Upright shaft that turns a soldering robot's iron; 200 a year. z = 0 is the bearing housing's underside.

- Bearings 15 × 32 × 9, preloaded pair, at z = 3 to 12 and 61 to 70, with a loose spacer between. The lower inner ring needs a shoulder beneath it.
- Above them: collar to z = 77; pulley, bore 15, to 97, with an M4 set screw at z = 91 from +x; flag to 99, keyed by a flat at x = 7; nut M12 × 1, 6 high, which clamps the stack.
- Iron clamp: bore 17, from z = -147 to -127, M4 set screws from +x at z = -142 and -132.
- End stop: a 4 mm hardened pin, square to the axis at z = -6, pointing 45 degrees from +y toward +x.
- The shaft passes a 21 mm hole below the housing.
- Load: 1.35 N m, and 5 N sideways at the tip, z = -328. Flux fumes.

Both bearing seats must run true to each other, so I turn them in one setting against the tailstock, using a centre hole in the top. Stainless 303 cuts cleanly and resists flux.

The body is 17 mm, which fills the clamp's bore and gives the lower bearing a 1 mm shoulder at z = 3. The last 22 mm is 0.04 mm smaller, so the clamp slides on. From the shoulder up it is 15 mm, then a short undercut, then M12 × 1 to z = 108.

A flat 0.5 mm deep takes the pulley's screw and keys the flag. One 1 mm deep takes the clamp's screws, whose burrs then cannot jam the bore.

The stop pin is pressed into a reamed 3.98 mm cross hole. That is the weakest place below the bearings: 5 N × 322 mm on 289 mm³ gives 5.6 MPa, so stress does not set the diameter.

CAD program (CadQuery, mm):

```python
"""R shaft."""

import math
import cadquery as cq


def polar(radius, angle):
    """A spot so many degrees from the second axis toward the first."""
    return radius * math.sin(math.radians(angle)), radius * math.cos(math.radians(angle))


LEAD_IN = 0.5
BLOCK_TOP = 16
CARRIAGE_T = 8
CARRIAGE_TOP = BLOCK_TOP + CARRIAGE_T
BEAM_FACE = 157
X_CHEEK_TOP = 36
Z_PLATE_T = 10
HEAD_Y = BEAM_FACE - X_CHEEK_TOP - Z_PLATE_T
R_Y = 65
R_Z = 565
R_SHAFT_D, R_SHAFT_LOW, R_SHAFT_TOP, R_SHAFT_END, R_THREAD = 17, -147, 108, 22, 12
R_BEARING = (15, 32, 9)
R_HOUSING = ((-25, 25), (-27, HEAD_Y - CARRIAGE_TOP - R_Y), 70)
R_LIP = 3
R_PLATE_T = 6
R_PLATE_TOP = R_HOUSING[2] + R_PLATE_T
R_PULLEY_Z, R_HUB_H, R_SCREW_Z = R_PLATE_TOP + 1, 20, 14
R_FLAG_Z = R_PULLEY_Z + R_HUB_H
R_FLAG_T = 2
R_STOP_D = 4
R_STOP_Z = -6
R_STOP_TURN = 45
R_STOP_HOLE = R_STOP_D - 0.02  # a press fit
R_STOP_WAY = (*polar(1, R_STOP_TURN), 0)
TIP_Z = 237
CLAMP_Z = (162, 201)


def block(x, y, z):
    return cq.Workplane("XY", origin=(x[0], y[0], z[0])).box(x[1] - x[0], y[1] - y[0], z[1] - z[0], centered=False)


def profile(points):
    """Half the section of a round piece, as radius and height."""
    return cq.Workplane("XZ").polyline(points).close()


R_RELIEF = (R_FLAG_Z + R_FLAG_T - 0.3, R_FLAG_Z + R_FLAG_T + 1.5)
R_FLAT = R_BEARING[0] / 2 - 0.5
CLAMP_FLAT = R_SHAFT_D / 2 - 1

big, end, seat, thread, root = R_SHAFT_D / 2, R_SHAFT_D / 2 - 0.02, R_BEARING[0] / 2, R_THREAD / 2, R_THREAD / 2 - 0.75
shaft = profile([
    (0, R_SHAFT_LOW), (end - LEAD_IN, R_SHAFT_LOW), (end, R_SHAFT_LOW + LEAD_IN), (end, R_SHAFT_LOW + R_SHAFT_END),
    (big, R_SHAFT_LOW + R_SHAFT_END + 1), (big, R_LIP), (seat, R_LIP),
    (seat, R_RELIEF[0] - 0.3), (seat - 0.3, R_RELIEF[0]), (root, R_RELIEF[0]), (root, R_RELIEF[1]), (thread, R_RELIEF[1]),
    (thread, R_SHAFT_TOP - 0.8), (thread - 0.8, R_SHAFT_TOP), (1.27, R_SHAFT_TOP), (0, R_SHAFT_TOP - 2.2),
]).revolve(360, (0, 0, 0), (0, 1, 0))  # M12 x 1, with a centre hole
shaft = shaft.cut(block((R_FLAT, big), (-big, big), (R_PULLEY_Z + R_SCREW_Z - 4, R_RELIEF[0])))
shaft = shaft.cut(block((CLAMP_FLAT, big), (-big, big), (R_SHAFT_LOW, TIP_Z + CLAMP_Z[1] - R_Z - 1)))

stop_hole = (
    cq.Workplane(cq.Plane(origin=(0, 0, R_STOP_Z), xDir=(0, 0, 1), normal=R_STOP_WAY))
    .circle(R_STOP_HOLE / 2)
    .extrude(R_SHAFT_D, both=True)
)
shaft = shaft.cut(stop_hole)

result = shaft
```
